A sliding ring steadies the pen of a toy robot, and one of these pieces closes it in on each side. Both ride on two parallel cross axles, 4.7 mm across with 1.8 mm arms, which lie 8 mm to either side of the pen's axis; the frame holds one, and these pieces carry the other; measured along the axles from that axis, the ring ends at 8.0 mm, a 1.6 mm rubber band circles one axle at 14.5 mm, and a bush starts on each at 16.1 mm, while studs below end 4.1 mm under the axles' centres. A knock on the pen can push with 18 N along the axles, a child sets the piece by hand in rooms that may be damp, further holes should keep to the kit's 8 mm grid for other models, and we need 100,000 a year.

It must sit still on two axles yet slide under a firm hand. Each cross hole therefore has two small ribs that stand 0.045 mm into the axle, and chamfered mouths to find it. Whether they resist the full 18 N has to be tested.

The body is 3.8 mm thick. Placed 0.1 mm from the ring, it ends at 11.9 mm and leaves 1.8 mm to the band. Its width of 7.4 mm clears the studs below by 0.4 mm.

The grid gives two more holes: a round one of 4.9 mm between the axles, and a cross hole beyond them in a boss 7.8 mm long.

ABS takes up little water, so the hole spacing stays true. The mould parts at half the body's thickness, with 0.6° of draft each way.

CAD program (build123d, mm):

```python
"""Guide lever. z = 0 is the face toward the ring, and z runs outward along the axles; the pen's axis runs along y at x = 4, z = -8.1."""

from build123d import *

PITCH = 8
PINCH = 0.045  # interference on each rib
HOLE_D = 4.9
AXLE_D = 4.7  # runs in a round hole with 0.2 of play
AXLE_ARM = 1.8
SLIP_GAP = 0.05  # on each face of a cross hole or other slip fit
CROSS_RIB = 0.6  # two ribs in the hole grip the axle, so that a hand can push it through
LEAD_IN = 0.3
DRAFT = 0.6
BUSH_L = 7.8
HALF_L = 3.8  # thickness of the body
LEVER_W = 7.4
LEVER_L = 3 * PITCH
LEVER_BOSS_D = 7


def cross(play=SLIP_GAP):
    """The hole that slides on a cross axle and turns with it."""
    with BuildSketch() as section:
        Rectangle(2 * AXLE_D, AXLE_ARM + 2 * play)
        Rectangle(AXLE_ARM + 2 * play, 2 * AXLE_D)
        Circle(AXLE_D / 2 + play, mode=Mode.INTERSECT)
    return section.sketch


def ribbed_cross():
    """The hole that also holds its place along the axle."""
    with BuildSketch() as section:
        add(cross())
        with BuildSketch(mode=Mode.SUBTRACT):
            Rectangle(2 * AXLE_D, CROSS_RIB)
            Circle(AXLE_D / 2 - PINCH, mode=Mode.SUBTRACT)
    return section.sketch


def cross_bar(section, length, play, end_play, end_length):
    """A cross section along z, about the origin, whose ends taper from one play to the other."""
    with BuildPart() as bar:
        extrude(section, length / 2 - end_length, both=True)
        for end in (-1, 1):
            loft([Pos(0, 0, end * (length / 2 - end_length)) * cross(play), Pos(0, 0, end * length / 2) * cross(end_play)], ruled=True)
    return bar.part


def cross_hole(length, ribbed=True):
    """A cross hole with both mouths chamfered: with the axle's nose, they turn a piece into line from 15 degrees off."""
    return cross_bar(ribbed_cross() if ribbed else cross(), length, SLIP_GAP, SLIP_GAP + LEAD_IN, LEAD_IN)


with BuildPart() as piece:
    with BuildSketch(Plane.XY.offset(HALF_L / 2)):
        SlotCenterToCenter(LEVER_L, LEVER_W)
    extrude(amount=HALF_L / 2, both=True, taper=DRAFT)
    with BuildSketch(Plane.XY.offset(HALF_L)), Locations((-LEVER_L / 2, 0)):
        Circle(LEVER_BOSS_D / 2)
    extrude(amount=BUSH_L - HALF_L, taper=DRAFT)
    with Locations((-PITCH / 2, 0, HALF_L / 2), (LEVER_L / 2, 0, HALF_L / 2)):  # the first carries the loose axle, the second sits on the frame's
        add(cross_hole(HALF_L), mode=Mode.SUBTRACT)
    with Locations((-LEVER_L / 2, 0, BUSH_L / 2)):
        add(cross_hole(BUSH_L), mode=Mode.SUBTRACT)
    with Locations((PITCH / 2, 0)):
        Hole(HOLE_D / 2)

result = piece.part
```
